- Task: stop a large bolt from working loose under a lifting beam's daily shocks. The bolt carries a magnet pad.
- Bolt: M33 with a hexagon 50 mm across flats. Shims are picked so that tightening brings two opposite corners of the hexagon onto the line of the two fixing screws.
- The keeper rests on a flat seat plate 6 mm above the bolt's bearing face. The head rises to 21 mm above that face.
- Fixing: two M8 × 20 screws, 47 mm either side of the bolt's centre. They also pass through the 6 mm seat into a 10 mm tapped plate.
- Neighbours: an upright plate 43 mm from the bolt's centre, parallel to the screw line, and ribs 111 mm away at both ends.
- No working torque reaches the bolt.
- Must come off for service; outdoors; 200 a year.

A plate with a hexagonal hole holds the head on all its flats and lifts off once two screws are out. No working torque arrives, so 6 mm is enough. It also leaves 8 mm of each M8 screw in the tapped plate.

The hole is 50.8 mm across flats. This 0.8 mm of play lets the painted keeper drop over the head, yet the bolt can turn only about 1.6° either way. On a 2 mm pitch that is 0.01 mm of travel.

The outline is a slot shape, 136 by 68 mm. It surrounds the hexagon and both 9 mm screw holes, and stays 9 mm off the upright plate. With round ends it has no corner to catch a glove.

S355 plate is laser-cut in one pass, hexagon included, then tumbled to dull the edges and painted.

The model, in FreeCAD:

```python
"""Keeper."""

import math

import FreeCAD as App
import Part
from FreeCAD import Vector

SIDES = (-1, 1)
CLEAR = {3: 3.2, 4: 4.5, 5: 5.5, 6: 6.6, 8: 9, 10: 11}
PLATE = 6
BOLT_AF = 50
KEEPER_L, KEEPER_W, KEEPER_PLAY = 136, 68, 0.8
KEEPER_Y = 47
KEEPER_M = 8
KEEPER_HOLES = [(0, s * KEEPER_Y) for s in SIDES]

r = KEEPER_W / 2
y = KEEPER_L / 2 - r
outline = Part.Wire([
    Part.LineSegment(Vector(r, -y, 0), Vector(r, y, 0)).toShape(),
    Part.Arc(Vector(r, y, 0), Vector(0, y + r, 0), Vector(-r, y, 0)).toShape(),
    Part.LineSegment(Vector(-r, y, 0), Vector(-r, -y, 0)).toShape(),
    Part.Arc(Vector(-r, -y, 0), Vector(0, -y - r, 0), Vector(r, -y, 0)).toShape(),
])
keeper = Part.Face(outline).extrude(Vector(0, 0, PLATE))

# hexagon with its corners on the y axis
corner_r = (BOLT_AF + KEEPER_PLAY) / 2 / math.cos(math.radians(30))
corners = [
    Vector(corner_r * math.cos(math.radians(a)), corner_r * math.sin(math.radians(a)), -1)
    for a in range(30, 390, 60)
]
hexagon = Part.Face(Part.makePolygon(corners + corners[:1]))
cuts = [hexagon.extrude(Vector(0, 0, PLATE + 2))]
for hx, hy in KEEPER_HOLES:
    cuts.append(Part.makeCylinder(CLEAR[KEEPER_M] / 2, PLATE + 2, Vector(hx, hy, -1)))

result = keeper.cut(cuts)
Part.show(result)
```
